- Carries the middle one of three monitors and links the frames of the other two.
- Datum: the flat back of the monitor's steel pan, 640 x 600, which the beam holds at mid height.
- Each end meets a steel flange, 6.35 thick and 44 x 118. The flanges' inner faces are 1,079 apart at the datum and spread by 25.25° each toward the back.
- M8 bolts pass the flanges 43 above and below the beam's middle; heads 13 across.
- A 25.4 tube props the beam from below at mid-length.
- Monitor and pan weigh 25 kg, at up to 1.3 g.
- Indoors, in public view. 80 a year.

A length of box tube gives the pan a flat seat and needs only two saw cuts: S235, 57.15 high, 28.575 deep, wall 2. Each end is mitred at 25.25° to meet its flange, which makes the beam 1,092.6 long at mid-depth.

The height is set by the bolts. Half of 57.15 leaves 8 mm between the tube and a bolt head, enough for a key.

Strength is no issue. Even without the prop, 25 x 9.81 x 1.3 = 319 N at mid-length gives 87 N m and about 19 MPa, with a sag of 0.3 mm. The shallow depth keeps the back of the screens slim, and the flat underside takes the prop's weld.

CAD program (build123d, mm):

```python
"""Centre beam.

The origin is the middle of the tube: x runs along it, y to the back and z up. The pan's flat back, the datum, lies at y = -14.29.
The heads, arms, ribs, posts, deck and base named below are other parts of the machine. Only three of their sizes shape the beam:
RIB_T is also the thickness of its flanges, RAIL_WALL its wall and RAIL_R its corner radius.
"""

import math
from build123d import *

SKIN = 1.9
SHEET = 2.66
PLATE = 4.76
RIB_T = 6.35
BASE_SIDE = 610
BASE_CORNER = 890
RAIL, RAIL_WALL, RAIL_R = 31.75, 2, 3
BASE_END = BASE_CORNER - PLATE
FOOT_AT = (673, 206)
BOSS_D = 44.45
OUTER_TIE, INNER_TIE = FOOT_AT[0] - BOSS_D / 2 - RAIL / 2, 330
TUBE, TUBE_WALL = 50.8, 3
DECK_Z, DECK_R, DECK_S, DECK_NOSE = 431, 420, 313, 700
FLOOR_INSET = 10
FLOOR_Z = DECK_Z + math.sqrt((TUBE / 2) ** 2 - FLOOR_INSET**2)
DECK_TIE = 38.1
ARM_FOOT = (379, 238)
ARM_SLOPE = 56
ARM_START = -10
HEAD_Z = 1110
HEAD_S = 172
HEAD_OUT = 1211
HEAD_BACK = HEAD_OUT - SKIN - SHEET
CREST_Z = HEAD_Z + TUBE / 2
CREST_T = PLATE  # a head's top is plate, since a screen post stands on it
CREST_TOP = CREST_Z + CREST_T
SCREEN_W = 974
SCREEN_Z = 1585
SCREEN_TURN = 50.5
SCREEN_GAP = 11
SCREEN_DEPTH = 112
CARRIER_H = 600
CARRIER_BAR, LIGHT_WALL = 25.4, 1.6
POST = 57.15
POST_TOP = 1640
BEAM_T, BEAM_H, BEAM_END = 28.575, 57.15, 250
BEAM_DEPTH = SCREEN_DEPTH + SHEET + BEAM_T / 2
STAY_D, STAY_L = 25.4, 140
STAY_WALL = TUBE_WALL
STUB = 50.8
STUB_WALL = 4.76
STUB_L = 120
SHELF_Z = 992


def sin(degrees):
    return math.sin(math.radians(degrees))


def cos(degrees):
    return math.cos(math.radians(degrees))


def tan(degrees):
    return math.tan(math.radians(degrees))


def spun(point, degrees):
    return Vector(point).rotate(Axis.Z, degrees)


def flat(points):
    return [tuple(p)[:2] for p in points]


def both_sides(half):
    """An outline from its right half."""
    return [*half, *[(-a, b) for a, b in reversed(half)]]


def arm_path(hand):
    """In its head's frame: an arm tube's foot, the knee where its two straights would meet, and its end."""
    foot = Vector(ARM_FOOT[0], hand * ARM_FOOT[1], DECK_Z)
    knee = Vector(ARM_FOOT[0] + (HEAD_Z - DECK_Z) / tan(ARM_SLOPE), hand * HEAD_S, HEAD_Z)
    return foot + (knee - foot).normalized() * ARM_START, knee, Vector(HEAD_BACK, hand * HEAD_S, HEAD_Z)


def arm_at(z):
    foot, knee, _ = arm_path(1)
    return foot + (knee - foot) * ((z - foot.Z) / (knee.Z - foot.Z))


ARM_RUN = (arm_path(1)[1] - arm_path(1)[0]).normalized()
ARM_SKEW = math.degrees(math.atan2(-ARM_RUN.Y, ARM_RUN.X))  # by which an arm leans toward its twin, seen from above
ARM_OVAL = (TUBE / 2 / ARM_RUN.Z, TUBE / 2)  # half the length and width of a level cut through it
BEAM_HALF = (SCREEN_W + SCREEN_GAP) / 2 + BEAM_DEPTH * tan(SCREEN_TURN / 2)
BEAM_REACH = BEAM_HALF - RIB_T / cos(SCREEN_TURN / 2)  # to the back of a flange
STAY_Z = SHELF_Z + PLATE + STAY_D / 2


def box_radius(wall):
    return RAIL_R if wall <= RAIL_WALL else 2 * wall


def sawn(size, wall, length, start=0, end=0):
    """A length of tube along x about the origin: round if size is a number, else a box (y, z). The mitres lean with y."""
    reach = (size if isinstance(size, float) else size[0])
    with BuildSketch(Plane.YZ) as section:
        if isinstance(size, float):
            Circle(size / 2)
            Circle(size / 2 - wall, mode=Mode.SUBTRACT)
        else:
            RectangleRounded(*size, box_radius(wall))
            RectangleRounded(size[0] - 2 * wall, size[1] - 2 * wall, box_radius(wall) - wall, mode=Mode.SUBTRACT)
    extrude(section.sketch, amount=length / 2 + reach, both=True)
    split(bisect_by=Plane((-length / 2, 0, 0), z_dir=(1, -tan(start), 0)))
    split(bisect_by=Plane((length / 2, 0, 0), z_dir=(-1, tan(end), 0)))


def base_half(side, r):
    """Half the width of the base's triangle at r along a corner, for long sides at that distance."""
    return (side - r * cos(60)) / sin(60)


BASE_RAIL_L = 2 * base_half(BASE_END, BASE_SIDE - RAIL / 2)
OUTER_TIE_L, INNER_TIE_L = (2 * base_half(BASE_SIDE - RAIL, r) for r in (OUTER_TIE, INNER_TIE))
SAWN = {  # section, wall, length, mitres
    "base_rail": ((RAIL, RAIL), RAIL_WALL, BASE_RAIL_L, 30, -30),
    "outer_tie": ((RAIL, RAIL), RAIL_WALL, OUTER_TIE_L, 30, -30),
    "inner_tie": ((RAIL, RAIL), RAIL_WALL, INNER_TIE_L, 30, -30),
}


def deck_outline(inset):
    """Six corners, anticlockwise from the left of the rear edge."""
    r, side, nose = DECK_R - inset, DECK_R * cos(60) + DECK_S * sin(60) - inset, DECK_NOSE - inset
    right = [(base_half(side, r), -r), flat([spun((r, -base_half(side, r), 0), 30)])[0], (base_half(r, nose), nose)]
    return both_sides(right)[-1:] + both_sides(right)[:-1]


DECK_EDGES = [(Vector(a), Vector(b)) for a, b in zip(deck_outline(0), deck_outline(0)[1:] + deck_outline(0)[:1])]
RIB_S = arm_at(FLOOR_Z).Y - math.hypot(ARM_OVAL[0] * sin(ARM_SKEW), ARM_OVAL[1] * cos(ARM_SKEW)) - RIB_T / 2  # a rib lies against the arms
SAWN |= {name: (TUBE, TUBE_WALL, (DECK_EDGES[k][1] - DECK_EDGES[k][0]).length, 30, -30) for k, name in enumerate(("rear_rim", "side_rim", "long_rim", "nose_rim"))}
SAWN["deck_tie"] = ((DECK_TIE, DECK_TIE), RAIL_WALL, 2 * RIB_S - RIB_T, 0, 0)
POST_L = POST_TOP - CREST_TOP
SAWN |= {
    "screen_post": ((POST, POST), RAIL_WALL, POST_L, 0, 0),
    "post_stub": ((STUB, STUB), STUB_WALL, STUB_L, 0, 0),
    "centre_beam": ((BEAM_T, BEAM_H), RAIL_WALL, 2 * BEAM_REACH, -SCREEN_TURN / 2, SCREEN_TURN / 2),
    "side_beam": ((BEAM_T, BEAM_H), RAIL_WALL, BEAM_REACH + BEAM_END, -SCREEN_TURN / 2, 0),
    "carrier_bar": ((CARRIER_BAR, CARRIER_BAR), LIGHT_WALL, CARRIER_H, 0, 0),
    "stay": (STAY_D, STAY_WALL, SCREEN_Z - BEAM_H / 2 - STAY_Z, 45, 0),
    "stay_foot": (STAY_D, STAY_WALL, STAY_L, 45, 0),
}
name = "centre_beam"

with BuildPart() as tube:
    sawn(*SAWN[name])

result = tube.part
```
